Beam of a folding drone arm, from its fold to its motor. Datum: the motor's axis; x outward, so the fold is at negative x.
- The fold's plug is bonded inside: 37.2 mm diameter, from x −580, where it has a shoulder, to x −518. M3 screws enter it from both sides at x −545 and −525.
- The motor's clamp has a 40.1 mm bore from x −45 to 45, and M3 screws from both sides at x −38 stop it turning. A lamp board fills that bore from x 34 outward.
- Power and signal leads run inside. They enter from above through a rubber boot, 30 x 16 mm with 6 mm corners, centred at x −115.
- The rotor lifts with up to 215 N.
- The arm is outdoors in pesticide mist.
- 2,000 a year.

The clamp's bore calls for a 40 mm tube, and the seat and the lamp set its length at 614 mm. I choose 6061-T6 with a 1.5 mm wall, sawn from stock. It is anodised black after machining, as bare aluminium pits in pesticide mist.

The inner end is bored to 37.4 mm, which leaves 0.1 mm of glue a side round the plug. The bore runs 63 mm deep, 1 mm past the plug's end, and that is the weakest place: the wall is 1.3 mm and the plug no longer helps. There 215 N x 518 mm / 1,481 mm³ = 75 MPa, against a yield of about 275 MPa. The motor rises by about 4 mm at full thrust.

The screw holes go through the sides, where lifting the arm hardly stresses the tube. The slot for the boot has to be on top, but it is close to the motor, where the moment is down to 28 N m. Its corners are rounded to 6 mm. A 0.6 mm lead-in helps the plug in without scraping off the glue.

The part in OpenSCAD (millimetres):

```openscad
// Front arm tube.

$fn = 96;
eps = 0.01;

M3_FREE = 3.4;
LEAD_IN = 0.6;
REACH = 600;  // from the fold's split to the motor's axis
SLOT_R = 6;  // corners of the boot's slot
KNUCKLE_SEAT = 20;
KNUCKLE_END = 82;
BAND_X = 65;
BAND_PITCH = 20;
TUBE_D = 40;
TUBE_WALL = 1.5;
TUBE_END = 34;
TUBE_SEAT = 37.4;
TWIST_X = -38;
BOOT_X = -115;
BOOT = [30, 16];

module oblong(size, r) {
    offset(r)
        square([size[0] - 2 * r, size[1] - 2 * r], center = true);
}

// A bore with a lead-in.
module bored_seat(d, depth) {
    rotate_extrude()
        polygon([
            [0, -eps],
            [d / 2 + LEAD_IN + eps, -eps],
            [d / 2, LEAD_IN],
            [d / 2, depth],
            [0, depth]
        ]);
}

module round_tube(d, wall, length) {
    difference() {
        cylinder(d = d, h = length);
        translate([0, 0, -eps])
            cylinder(d = d - 2 * wall, h = length + 2 * eps);
    }
}

module across_y(x, size, d = M3_FREE) {
    translate([x, 0, 0])
        rotate([90, 0, 0])
            cylinder(d = d, h = size + 2 * eps, center = true);
}

TUBE_SEAT_L = KNUCKLE_END - KNUCKLE_SEAT + 1;
TUBE_START = KNUCKLE_SEAT - REACH;

difference() {
    translate([TUBE_START, 0, 0])
        rotate([0, 90, 0])
            difference() {
                round_tube(TUBE_D, TUBE_WALL, TUBE_END - TUBE_START);
                bored_seat(TUBE_SEAT, TUBE_SEAT_L);
            }

    for (k = [1, -1])
        across_y(BAND_X - REACH + k * BAND_PITCH / 2, TUBE_D);
    across_y(TWIST_X, TUBE_D, 3.2);

    translate([BOOT_X, 0, 0])
        linear_extrude(TUBE_D)
            oblong(BOOT, SLOT_R);
}
```
